Along one side of a conveyor station runs a sloping cover that presents two emergency stop buttons to the students. Heights count from the base's top sheet, and distances sideways from the station's centre line. A 3 mm steel trough ends 188 mm out, with its top at 119 mm. Two end plates stand 1196 mm apart inside, the front one's inner face 2 mm behind the front of the base. Their upper edge is level at 137 mm as far as 253 mm out, then falls straight to the base at 402 mm. The buttons belong halfway down that slope, 100 and 900 mm from the front of the base. They have 22 mm threads, and their contact blocks reach 42 mm behind the cover's face. Palms strike them hard. We need 60 a year.

The end plates set the outline, so the cover is one 1.5 mm DC01 sheet folded twice along the station. It runs a level strip about 65 mm wide, then a slope of 43° down to 5 mm above the base.

At the trough side a 30 mm leg turns down. It passes the trough's edge and ends 12 mm below its top, which gives a corner to weld along. With trough and end plates welded on, the sheet is held on three sides against the blows on the buttons.

The length is 1196 mm, which leaves no play between the end plates, so they are set against the sheet's ends and welded after it is in place. Both button holes are 22.3 mm. They are cut by laser in the flat, well away from the folds, and the blank is brushed to break its edges before bending. The weldment is powder-coated as one piece, so no bare seam is left.

The model, in FreeCAD:

```python
"""Console, modelled upside down: z runs down from its top, x = 0 is the trough's edge, and y runs from halfway along toward the front.
The constants count heights from the floor, with the base's top sheet at 781."""

import math
import FreeCAD as App
import Part
from FreeCAD import Vector

EDGE_BREAK = 0.3  # brushed onto the cut edges, as the sheet is too large to tumble

SHEET = 1.5
BASE_L = 1200
BASE_TOP = 781
BUTTON_HOLE = 22.3
CHASSIS_W = 804
CHASSIS_TOP = 918
CHASSIS_T = 2
SLOPE_TOP_X = -253
TROUGH_X = (-188, 166)
TROUGH_Z = 900
CHASSIS_HEIGHT = CHASSIS_TOP - BASE_TOP
SKIN_LENGTH = BASE_L - 2 * CHASSIS_T
SLOPE = math.atan2(CHASSIS_HEIGHT, SLOPE_TOP_X + CHASSIS_W / 2)
SLOPE_NORMAL = Vector(-math.sin(SLOPE), 0, math.cos(SLOPE))
CONSOLE_STOPS = [Vector((SLOPE_TOP_X - CHASSIS_W / 2) / 2, y, BASE_TOP + CHASSIS_HEIGHT / 2) for y in (100, 900)]
CONSOLE_AT = App.Placement(Vector(TROUGH_X[0], BASE_L / 2, CHASSIS_TOP), App.Rotation(Vector(1, 0, 0), 180))
SKIN_LEG = CHASSIS_TOP - TROUGH_Z + 12


def lengthwise(shape):
    return [e for e in shape.Edges if e.Length > SKIN_LENGTH - 1]


def break_edges(sheet, size):
    """Chamfers both edges of every cut that the sheet has so far."""
    sides = [e for e in sheet.Edges
             if abs(e.CenterOfMass.y) > SKIN_LENGTH / 2 - 1e-3 and abs(e.Length - SHEET) > 1e-3]
    ends = [e for e in lengthwise(sheet) if e.CenterOfMass.z > SKIN_LEG - 1e-3]
    return sheet.makeChamfer(size, sides + ends)


def make_skin(outline, holes, edge):
    """Sheet folded along the station; its top lies on z = 0 and its legs rise to +z."""
    points = [Vector(x, -SKIN_LENGTH / 2, z) for x, z in outline]
    skin = Part.Face(Part.makePolygon(points + points[:1])).extrude(Vector(0, SKIN_LENGTH, 0))
    # outside and inside of the bends
    for z, radius in ((0, 2 * SHEET), (SHEET, SHEET)):
        skin = skin.makeFillet(radius, [e for e in lengthwise(skin) if abs(e.CenterOfMass.z - z) < 1e-3])
    return break_edges(skin, edge).cut(holes)


t, run = SHEET / 2, (CHASSIS_HEIGHT - 6) / math.tan(SLOPE)
knee = SLOPE_TOP_X - TROUGH_X[0] + t * math.tan(SLOPE / 2)
foot_x, foot_z = knee - run, CHASSIS_HEIGHT - 6 + t

normal = CONSOLE_AT.Rotation.inverted().multVec(SLOPE_NORMAL)
outline = [
    (0, SKIN_LEG),
    (0, 0),
    (SLOPE_TOP_X - TROUGH_X[0], 0),
    (foot_x + t * normal.x, foot_z + t * normal.z),
    (foot_x - t * normal.x, foot_z - t * normal.z),
    (knee + t * math.tan(SLOPE / 2), SHEET),
    (-SHEET, SHEET),
    (-SHEET, SKIN_LEG),
]
holes = [Part.makeCylinder(BUTTON_HOLE / 2, 3, CONSOLE_AT.inverse().multVec(p) + normal, normal * -1)
         for p in CONSOLE_STOPS]

result = make_skin(outline, holes, EDGE_BREAK)
Part.show(result)
```
